Needed: the upright that carries one shoulder drive of a two-armed robot, 200 a year. Origin: the shoulder axis on the upright's outer face; y is up.

- A spacer ring, 56 mm across with a 40.6 mm bore, carries the drive and bears on the outer face. The drive's tail, 32 mm across here, passes through. Its four M3 screws, on a 48 mm circle at 45°, come from the inner side.
- Base plate: top face at y = -185, with 5.5 mm holes at x = ±14, 5 mm behind the outer face, screwed from below.
- A cross tie bears 10 mm behind the outer face, with M5 threads at y = -33.5 and -46.5.
- A sheet-metal tray bears on the same plane, with 4 mm holes at y = -66 and -160, screwed from the tray's side. They lie at x = -7 on the left shoulder and +7 on the right; one upright must suit both.
- Around the shoulder axis the shell leaves 65 mm across.
- Load: 18 N m, bending the upright out of its plane.

Apart from the base plate, the neighbours bear on two parallel planes 10 mm apart, so this is flat plate: 10 mm 6061, cut by laser, then drilled and tapped in a jig.

The head is 56 mm across, inside the 65 mm shell, with a 41.1 mm hole that clears the drive's tail by about 4.5 mm all round. The M3 holes leave about 1.8 mm of metal toward that hole and 2.3 mm toward the rim. Below, a 44 mm leg runs down to the base plate, and 6.5 mm radii soften the step into the head.

Bending is worst level with the drive's lower screws, where the holes leave 14.6 mm of width: 18,000/(14.6 x 10²/6) = 74 MPa at most, about a quarter of what the alloy bears.

The foot needs no bent flange. Two M5 threads, 12 mm deep, go straight into the lower edge, with 2.5 mm of plate on either side. The tray's M3 threads are cut through the plate on both sides of the middle, so one upright fits either shoulder.

The model, in FreeCAD:

```python
"""Chest wing."""

import math
import FreeCAD as App
import Part
from FreeCAD import Vector

SHOULDER_Z = 962
PITCH = {2: 0.4, 2.5: 0.45, 3: 0.5, 4: 0.7, 5: 0.8, 6: 1, 8: 0.5}  # M8 is a fine thread
CLEAR = {2: 2.4, 2.5: 2.9, 3: 3.4, 4: 4.5, 5: 5.5, 6: 6.6}
LARGE = {"can_d": 40.5, "mount_pcd": 48}
CORNER_R = 6.5
WAIST_OUT = 767
CHEST_FOOT_T = 10
WING_T = 10
WING_W = 56
WING_LEG = 44
BEAM_Z = 922
BEAM_PITCH = 13
Y = Vector(0, 1, 0)
Z = Vector(0, 0, 1)


def ring_of(pcd, count=4, start=45):
    return [(pcd / 2 * math.cos(a), pcd / 2 * math.sin(a)) for a in (math.radians(start + 360 * k / count) for k in range(count))]


def both(spots):
    return [(side * x, y) for x, y in spots for side in (1, -1)]


def rod(start, way, d, length):
    return Part.makeCylinder(d / 2, length, start, way)


def bores(spots, z, d, depth, kind="drill"):
    """Holes that start on z and run along +z (along -z if depth is negative)."""
    way = Z * math.copysign(1, depth)
    return [(Vector(x, y, z), way, d, abs(depth), kind) for x, y in spots]


def drills(holes):
    """The metal that the holes take away. Threads are plain, at their major diameter."""
    tools = []
    for at, way, d, depth, kind in holes:
        tools.append(rod(at, way, d, depth))
        if kind == "blind tap":
            tools.append(rod(at + way * depth, way, d - PITCH[d], 3 * PITCH[d]))
    return tools


WING_FOOT = WAIST_OUT + CHEST_FOOT_T - SHOULDER_Z
WING_SCREWS = both([(14, WING_FOOT)])
TRAY_SCREWS = (-160, -66)
BEAM_SCREWS = [(0, BEAM_Z - SHOULDER_Z + side * BEAM_PITCH / 2) for side in (1, -1)]
WING_HOLES = (bores(ring_of(LARGE["mount_pcd"]), 0, CLEAR[3], -WING_T) + bores(both([(7, y) for y in TRAY_SCREWS]), 0, 3, -WING_T, "tap")
              + bores(BEAM_SCREWS, 0, CLEAR[5], -WING_T) + [(Vector(x, y, -WING_T / 2), Y, 5, 12, "blind tap") for x, y in WING_SCREWS])


def wing_face():
    r = WING_W / 2
    leg = WING_LEG / 2
    # centre of the fillet between the round head and the leg
    cx = leg + CORNER_R
    cy = -math.sqrt((r + CORNER_R) ** 2 - cx ** 2)
    half = math.atan2(-cy, cx) / 2
    k = r / (r + CORNER_R)
    mx = cx - CORNER_R * math.cos(half)
    my = cy + CORNER_R * math.sin(half)

    head_right = Vector(k * cx, k * cy, 0)
    head_left = Vector(-k * cx, k * cy, 0)
    leg_right = Vector(leg, cy, 0)
    leg_left = Vector(-leg, cy, 0)
    foot_right = Vector(leg, WING_FOOT, 0)
    foot_left = Vector(-leg, WING_FOOT, 0)

    outline = Part.Wire([
        Part.Arc(head_right, Vector(0, r, 0), head_left).toShape(),
        Part.Arc(head_left, Vector(-mx, my, 0), leg_left).toShape(),
        Part.LineSegment(leg_left, foot_left).toShape(),
        Part.LineSegment(foot_left, foot_right).toShape(),
        Part.LineSegment(foot_right, leg_right).toShape(),
        Part.Arc(leg_right, Vector(mx, my, 0), head_right).toShape(),
    ])
    can = Part.Wire([Part.makeCircle(LARGE["can_d"] / 2 + 0.3)])
    return Part.makeFace([outline, can], "Part::FaceMakerBullseye")


wing = wing_face().extrude(Z * -WING_T)
wing = wing.cut(drills(WING_HOLES))

result = wing
Part.show(result)
```
